Datum: centre of an oval wooden platform, 97 × 149 mm, long axis y. The plate lies against its underside.

- A moving steel weight below must be seen through the platform's 50 mm hole at y = 42.
- A gear turns 4 mm under the platform.
- Must clear: a 44 mm hub flange at the centre; a servo's 13 mm collar at (0, −37.5), the 11 mm pinion hub that turns below it, and the servo's 10 mm bump at (7.5, −37.5).
- Passes M4 bolts at (±39.5, 6) and 2.9 mm ballast screws at (±11, −61).
- Carries a switch with M6 bush at (34.5, −6.5) and a charging socket with M8 thread at (34.5, −19). Plugging in pushes down with 20 N.
- Dry room, 10 a year.

The weight has to be visible and the shape is flat, so the plate is laser-cut clear acrylic. It repeats the platform's oval, and the two edges line up.

Thickness is set from below: 3 mm leaves 1 mm over the gear. It is enough for the socket too. The nearest bolt is 25 mm away, so 20 N bends the plate by 500 N·mm there. About 22 mm of width remains beside the bolt's hole, or 33 mm³ of section modulus, which gives 15 MPa. Acrylic bears several times that.

The central hole is 45 mm, 0.5 mm clear of the flange. One 15 mm slot clears the servo's collar, pinion hub and bump together, so the cut stays a simple outline.

Switch and socket get 6.2 and 8.2 mm holes. The 5.3 mm between them is the narrowest web in the plate.

The model, in FreeCAD:

```python
"""Upper tray plate. Its underside is on z = 0; its top lies against the platform."""

import FreeCAD as App
import Part
from FreeCAD import Vector

M3_CLEAR = 3.4
M4_CLEAR = 4.5
LARGE = dict(collar=13)
PLATFORM_W = 97
PLATFORM_L = 149
PLATE_T = 3
TRAY_BOLTS = [(-39.5, 6), (39.5, 6)]
FLANGE_D = 44
SWITCH_AT, SWITCH_HOLE_D = (34.5, -6.5), 6.2
JACK_AT = (34.5, -19)
JACK_HOLE_D = 8.2
MODULE = 1
PINION_TEETH = 25
GEAR_TEETH = 50
SERVO_Y = -MODULE * (PINION_TEETH + GEAR_TEETH) / 2
BALLAST_SCREWS = [(-11, -61), (11, -61)]


def hole(at, d):
    return Part.makeCylinder(d / 2, PLATE_T + 2, Vector(at[0], at[1], -1))


def slot(x0, x1, y, width):
    r = width / 2
    a, b = Vector(x0, y - r, -1), Vector(x1, y - r, -1)
    c, d = Vector(x1, y + r, -1), Vector(x0, y + r, -1)
    wire = Part.Wire([
        Part.LineSegment(a, b).toShape(),
        Part.Arc(b, Vector(x1 + r, y, -1), c).toShape(),
        Part.LineSegment(c, d).toShape(),
        Part.Arc(d, Vector(x0 - r, y, -1), a).toShape(),
    ])
    return Part.Face(wire).extrude(Vector(0, 0, PLATE_T + 2))


ellipse = Part.Ellipse(Vector(0, PLATFORM_L / 2, 0), Vector(-PLATFORM_W / 2, 0, 0), Vector(0, 0, 0))
plate = Part.Face(Part.Wire(ellipse.toShape())).extrude(Vector(0, 0, PLATE_T))

cuts = [hole((0, 0), FLANGE_D + 1), slot(0, 7, SERVO_Y, LARGE["collar"] + 2)]
cuts += [hole(at, M4_CLEAR) for at in TRAY_BOLTS]
cuts += [hole(at, M3_CLEAR) for at in BALLAST_SCREWS]
cuts += [hole(SWITCH_AT, SWITCH_HOLE_D), hole(JACK_AT, JACK_HOLE_D)]

result = plate.cut(cuts)
Part.show(result)
```
